This screw moves the blade support of a hand plane to and fro along its seat, and holds it where it is set.

Datum: the rear face of the body's ramp. An M6 × 1 hole enters it, threaded 16 mm deep. The support carries a steel tab, 3 mm thick, with an open fork 6.3 mm wide that drops over your screw from above. At mid-travel the tab's front face is 7 mm behind the datum. It must move 2.3 mm each way, pushed and pulled, with little slack.

The user turns the screw from behind with a ball-ended 4 mm hexagon key. The key has to come in at a slant, because another part blocks the straight line. Torque is up to 1 Nm. Two screws with 10 mm heads sit 14 mm to either side. The tool lives in damp workshops and gets oiled. Quantity: 1,500 a year, one per plane.

To push and pull the fork, the screw has a 6 mm neck between two 11 mm collars. The groove is 3.3 mm wide for the 3 mm tab, so there is 0.15 mm of play on each side. One turn moves the support 1 mm.

The shank reaches 18 mm ahead of the tab's front face. That puts 11 mm in the body at mid-travel, and never less than 8.5 mm. At the forward end it enters about 13.5 mm, which leaves 2.5 mm of the hole for the tap's lead. The thread stops 2 mm short of the collar, where the die runs out.

The head carries a hexagon socket 4.05 mm across flats and 3.5 mm deep, broached over a 4.2 mm pilot hole. At 11 mm across, the head clears its neighbours by 3.5 mm.

All of it is turned from 303 stainless bar, which suits both the damp and the broach.

The part in CadQuery (millimetres):

```python
"""Frog screw: it moves the blade support, or frog.

z = 0 is the tab's front face, 7 mm behind the datum at mid-travel; +z points to the rear, toward the head.
"""

import math

import cadquery as cq

M6 = 6
SETTER_L = 18
SETTER_COLLAR = 2
SETTER_HEAD = 9
HEX_AF, HEX_DEPTH, HEX_PILOT_D, HEX_PILOT_DEPTH = 4.05, 3.5, 4.2, 4.2  # for a ball-ended 4 mm key, which comes in at a slant
TAB_T = 3
TAB_PLAY = 0.15


def turned(corners):
    """A (radius, z) outline, revolved about z."""
    return cq.Workplane("XZ").polyline(corners).close().revolve(360, (0, 0, 0), (0, 1, 0))


def drilled(d, depth):
    return turned([(0, 2), (d / 2, 2), (d / 2, -depth), (0, -depth - 0.3 * d)])


R6 = M6 / 2
ROOT6 = 2.3
FROG_SCREW = [(0, -SETTER_L), (ROOT6, -SETTER_L), (R6, 0.7 - SETTER_L), (R6, -SETTER_COLLAR), (5.5, -SETTER_COLLAR), (5.5, -TAB_PLAY), (R6, -TAB_PLAY),
              (R6, TAB_T + TAB_PLAY), (5.5, TAB_T + TAB_PLAY), (5.5, SETTER_HEAD - 0.5), (5, SETTER_HEAD), (0, SETTER_HEAD)]

hex_socket = (
    cq.Workplane("XY", origin=(0, 0, SETTER_HEAD))
    .polygon(6, HEX_AF / math.cos(math.pi / 6))
    .extrude(-HEX_DEPTH)
)

screw = (
    turned(FROG_SCREW)
    .cut(drilled(HEX_PILOT_D, HEX_PILOT_DEPTH).translate((0, 0, SETTER_HEAD)))
    .cut(hex_socket)
)

result = screw
```
